Left wall of a heated food cabinet: chamber inside, wiring and flat skin outside. 300 a year, 90 °C.

Datum: middle of chamber face; x forward, y up, z outward, mm.
- Extent x ±295, y ±439; skin's nuts seat at z 54.9.
- M4 rivet nuts, 6 mm holes. Skin: x ±285, y ±125/±375; x −202.5/22.5/247.5, y ±429. Rear panel: z 32, y ±125/±375; z 17, y ±429. Shelf pegs: x −177.5/222.5, y −281 to 169 by 50.
- 4 mm rivets: x −202.5/−52.5/97.5/247.5, y ±380; x −265, y ±125/±375.
- Front: magnetic gasket at z 47; adjustable hinge, M6 at z 42, y ±421.6 and z 18, y ±417.6; M4 at z 14, y ±357.6.
- Openings: wires 30, (22.5, −401/399); dial 63, (−132.5, −401); capillary 10, (−237.5, 29).
- Keyed: fuse 12.5/11.5 flats, rear, z 27, y −251; cord 15/13.5, underneath, x −252.5, z 27.

The gasket has to cling to this wall, so I take ferritic 430 stainless, which also stands up to wiping. One 0.8 mm sheet, laser cut and folded, makes the chamber face and all four edges without welding.

The pan is 54.9 mm deep. Lips 20 mm wide turn inward all round, and the skin's nuts sit in the middle of them, 10 mm from the edge. Front and rear folds run the full height, so the gasket gets an unbroken face. The top and bottom bends stop 22 mm short at each end, because the brake's punch must pass between the lips already folded on the long sides. Flat ears then close the corners.

The hinge holes are 9 mm for M6 screws, which leaves 1.5 mm all round. The M4 hole beside each pair is 5.5 mm, to take up the scatter of the bends. Its screw keeps the loose nut plate, in which the M6 screws run, in place behind the wall, and has only 0.75 mm all round. So count on 0.75 mm to align the door, with the M4 screw slackened too. The fuse and the cord get holes with two flats, so that neither can turn.

CAD program (CadQuery, mm):

```python
"""Inner side left."""

import cadquery as cq

SHEET, RADIUS, RELIEF, LIP = 0.8, 1, 0.5, 20
INSET = SHEET + RADIUS + RELIEF
M4_WIDE = 5.5
RIVET_HOLE = 4.1
NUT_HOLE = 6
NUT_HEAD = 0.5
WIDTH = 530
WALL_D, WALL_H, BOTTOM = 590, 878, 22
SCREW_EDGE, SCREW_RISE, SCREW_RUN = 10, 250, 225
CHAMBER_W, CHAMBER_D, BOX_H, REAR_SCREW_X = 416, 545, 100, 240
RIVET_PITCH, RIVET_Z, RIVET_BACK = 150, 380, 15
# The wall lies on its back: x to the front of the cabinet, y up, z out to the skin
MID, FRONT, SKIN_X = BOTTOM + WALL_H / 2, WALL_D / 2, WIDTH / 2 - SHEET
CENTRE = FRONT - CHAMBER_D / 2
HEIGHT = SKIN_X - SHEET - NUT_HEAD - CHAMBER_W / 2
PEG_Y = 200
PEG_LOW = 180
PEG_PITCH = 50
PEG_ROWS = 10
DOOR_W = 526
DOOR_H = 794
BOLTS, BOLT_HOLE = ((-12, -19), (12, -15)), 9  # wide holes let the door be aligned
WASHER_T = 1.6
PIN_COLLAR_T = 4
BRACKET_W = 50
PLATE_SCREW = (16, 45)
DIAL_Y = 155
DIAL_Z = 38
DIAL_ACCESS = 63
PHIAL_Z = 490
CAPILLARY_Y = 260
CAPILLARY_HOLE = 10
FUSE_X = -235
FUSE_Z = 210
FUSE_HOLE = 12.5
FUSE_FLATS = 11.5
CORD_Y = 275
CORD_HOLE = 15
CORD_FLATS = 13.5
GROMMET_ACCESS = 30
RISER_TOP = 60
BOTH = (-1, 1)
UP = (True, True, False)


def row(pitch, count):
    return [pitch * (k - (count - 1) / 2) for k in range(count)]


RISES, ENDS = row(SCREW_RISE, 4), [s * (WALL_H / 2 - SCREW_EDGE) for s in BOTH]
HINGE_X, HINGE_Z = (DOOR_W - BRACKET_W) / 2 - CHAMBER_W / 2, DOOR_H / 2 + WASHER_T + PIN_COLLAR_T
SKIN_NUTS = [(a * (WALL_D / 2 - SCREW_EDGE), y) for a in BOTH for y in RISES] + [
    (CENTRE + x, y) for y in ENDS for x in row(SCREW_RUN, 3)]
REAR_NUTS = [(y, REAR_SCREW_X - CHAMBER_W / 2) for y in RISES] + [(y, SCREW_RUN - CHAMBER_W / 2) for y in ENDS]
RIVETS = [(CENTRE + x, a * RIVET_Z) for a in BOTH for x in row(RIVET_PITCH, 4)] + [
    (FRONT - CHAMBER_D - RIVET_BACK, y) for y in RISES]
HINGE_BOLTS = [(a * (HINGE_Z - y), HINGE_X - x) for a in BOTH for x, y in BOLTS]
PLATE_SCREWS = [(a * (HINGE_Z - PLATE_SCREW[1]), HINGE_X - PLATE_SCREW[0]) for a in BOTH]
PEG_HOLES = [(CENTRE + a * PEG_Y, PEG_LOW + k * PEG_PITCH - MID) for k in range(PEG_ROWS) for a in BOTH]
DIAL_OPENING = (CENTRE - DIAL_Y, DIAL_Z - WALL_H / 2)
GROMMETS = [(CENTRE, DIAL_Z - WALL_H / 2), (CENTRE, WALL_H / 2 - BOX_H + RISER_TOP)]
CAPILLARY = (CENTRE - CAPILLARY_Y, PHIAL_Z - MID)
FUSE = (-FRONT, FUSE_Z - MID, -FUSE_X - CHAMBER_W / 2)
CORD = (CENTRE - CORD_Y, -WALL_H / 2, -FUSE_X - CHAMBER_W / 2)


def channel(reach, width):
    """A floor with two opposite walls and their lips, bent from one strip."""
    inside = (
        cq.Workplane("XY", origin=(0, 0, SHEET))
        .box(reach - 2 * SHEET, width, HEIGHT - 2 * SHEET, centered=UP)
        .edges("|Y")
        .fillet(RADIUS)
    )
    mouth = cq.Workplane("XY", origin=(0, 0, SHEET)).box(reach - 2 * LIP, width, HEIGHT, centered=UP)
    return (
        cq.Workplane("XY")
        .box(reach, width, HEIGHT, centered=UP)
        .edges("|Y")
        .fillet(RADIUS + SHEET)
        .cut(inside)
        .cut(mouth)
    )


def tray():
    """A pan with four walls. The ends have shorter bends, so that the punch passes between the lips of the sides, and ears close the corners."""
    sides = channel(WALL_D, WALL_H - 2 * INSET)
    ends = channel(WALL_H, WALL_D - 2 * LIP - 2 * INSET).rotate((0, 0, 0), (0, 0, 1), 90)
    ears = (
        cq.Workplane("XY", origin=(0, 0, INSET))
        .pushPoints([(0, s * (WALL_H - SHEET) / 2) for s in BOTH])
        .box(WALL_D - 2 * INSET, SHEET, HEIGHT - 2 * INSET, centered=UP)
    )
    return sides.union(ends).union(ears)


def holes(plane, origin, points, d, deep=4):
    """Plugs for holes at those points of a face."""
    return cq.Workplane(plane, origin=origin).pushPoints(points).circle(d / 2).extrude(deep, both=True)


def keyed_hole(plane, seat, d, flats):
    """A plug for a hole with two flats, in which a snap-in part can't turn."""
    return (
        cq.Workplane(plane, origin=seat)
        .circle(d / 2)
        .extrude(2 * SHEET, both=True)
        .intersect(cq.Workplane(plane, origin=seat).box(flats, d + 1, 4 * SHEET))
    )


FLOOR, TOP = (0, 0, 0), (0, 0, HEIGHT)
FRONT_WALL, REAR_WALL = (FRONT, 0, 0), (-FRONT, 0, 0)

# Ferritic, so that the gasket clings to its front
result = (
    tray()
    .cut(holes("XY", TOP, SKIN_NUTS, NUT_HOLE))
    .cut(holes("YZ", REAR_WALL, REAR_NUTS, NUT_HOLE))
    .cut(holes("XY", FLOOR, PEG_HOLES, NUT_HOLE))
    .cut(holes("XY", FLOOR, RIVETS, RIVET_HOLE))
    .cut(holes("YZ", FRONT_WALL, HINGE_BOLTS, BOLT_HOLE))
    .cut(holes("YZ", FRONT_WALL, PLATE_SCREWS, M4_WIDE))
    .cut(holes("XY", FLOOR, GROMMETS, GROMMET_ACCESS))
    .cut(holes("XY", FLOOR, [DIAL_OPENING], DIAL_ACCESS))
    .cut(holes("XY", FLOOR, [CAPILLARY], CAPILLARY_HOLE))
    .cut(keyed_hole("YZ", FUSE, FUSE_HOLE, FUSE_FLATS))
    .cut(keyed_hole("XZ", CORD, CORD_HOLE, CORD_FLATS))
)
```
